A flat lead of five PTFE-covered cores, 7 x 1.4 mm in all, carries 480 V motor current to the moving shaft of a weld head in a rolling loop of 14 mm radius. One clamp holds it on the moving arm, 12 mm wide, and one on the floor of a lane in the housing, 17.4 mm wide. At both places the lead lies on flat metal, and an M4 thread sits 8 mm to one side of its middle; the lane's wall is 12.2 mm away on that side and 5.2 mm on the other. The lead must not creep or chafe where it leaves for the loop, through a 25.4 mm stroke every few seconds at up to 93 °C. Two go into each head, 600 a year.

Both places share the same screw offset, so one shape serves both. I mill it from 3.5 mm phenolic laminate, which insulates, stays stiff at 93 °C and needs no mould.

A groove 7.2 mm wide and 1.3 mm deep presses the 1.4 mm lead by 0.1 mm, enough to grip without crushing the PTFE. The screw's ear bottoms on the metal, so the squeeze doesn't depend on how hard the screw is tightened.

The clamping part is 12 mm long, the width of the arm. From it a tongue reaches another 14 mm along the lead, with the groove continued. On the arm it points toward the loop and bears the straight run, so that bending starts beyond the gripped section. In the lane it points away from the loop, whose run lies on the floor. A 3.5 mm fillet strengthens the corner where the tongue leaves the ear. The lead leaves for the loop over the tongue's end on the arm, and over the groove's other end in the lane. It would chafe on a sharp edge there, so the groove's floor is rounded to 0.5 mm at both ends. At 17 mm wide the clamp has 0.2 mm to each lane wall, which keeps it from turning on its single screw. The arm has no such walls: there only the screw's grip holds the clamp, which must be kept square while the screw is tightened.

The part in FreeCAD (millimetres):

```python
"""Lead clamp. The lead lies in the groove; the tongue bears and guides its straight run."""

import FreeCAD as App
import Part
from FreeCAD import Vector

M4_CLEAR = 4.5
LEAD_D, LEAD_CORES, LEAD_SQUEEZE = 1.4, 5, 0.1
CLAMP_L, CLAMP_T, CLAMP_SIDE, CLAMP_EAR, CLAMP_SCREW_AT, CLAMP_TONGUE, CLAMP_R = 12, 3.5, 5, 12, 8, 14, 3.5
GROOVE_W, GROOVE_DEEP, GROOVE_R = LEAD_CORES * LEAD_D + 0.2, LEAD_D - LEAD_SQUEEZE, 0.5

body = Part.makeBox(CLAMP_L, CLAMP_SIDE + CLAMP_EAR, CLAMP_T, Vector(-CLAMP_L / 2, -CLAMP_EAR, 0))
tongue = Part.makeBox(CLAMP_L + CLAMP_TONGUE, 2 * CLAMP_SIDE, CLAMP_T, Vector(-CLAMP_L / 2, -CLAMP_SIDE, 0))
clamp = body.fuse(tongue).removeSplitter()
corner = Vector(CLAMP_L / 2, -CLAMP_SIDE, CLAMP_T / 2)
clamp = clamp.makeFillet(CLAMP_R, [e for e in clamp.Edges if e.CenterOfMass.distanceToPoint(corner) < 1e-4])

groove = Part.makeBox(CLAMP_L + CLAMP_TONGUE, GROOVE_W, GROOVE_DEEP, Vector(-CLAMP_L / 2, -GROOVE_W / 2, 0))
clamp = clamp.cut(groove)
# both ends of the groove's floor, where the lead leaves
ends = [e for e in clamp.Edges
        if abs(e.CenterOfMass.z - GROOVE_DEEP) < 1e-4 and abs(e.Length - GROOVE_W) < 1e-4]
clamp = clamp.makeFillet(GROOVE_R, ends)

hole = Part.makeCylinder(M4_CLEAR / 2, CLAMP_T + 2, Vector(0, -CLAMP_SCREW_AT, -1))
result = clamp.cut(hole)
Part.show(result)
```
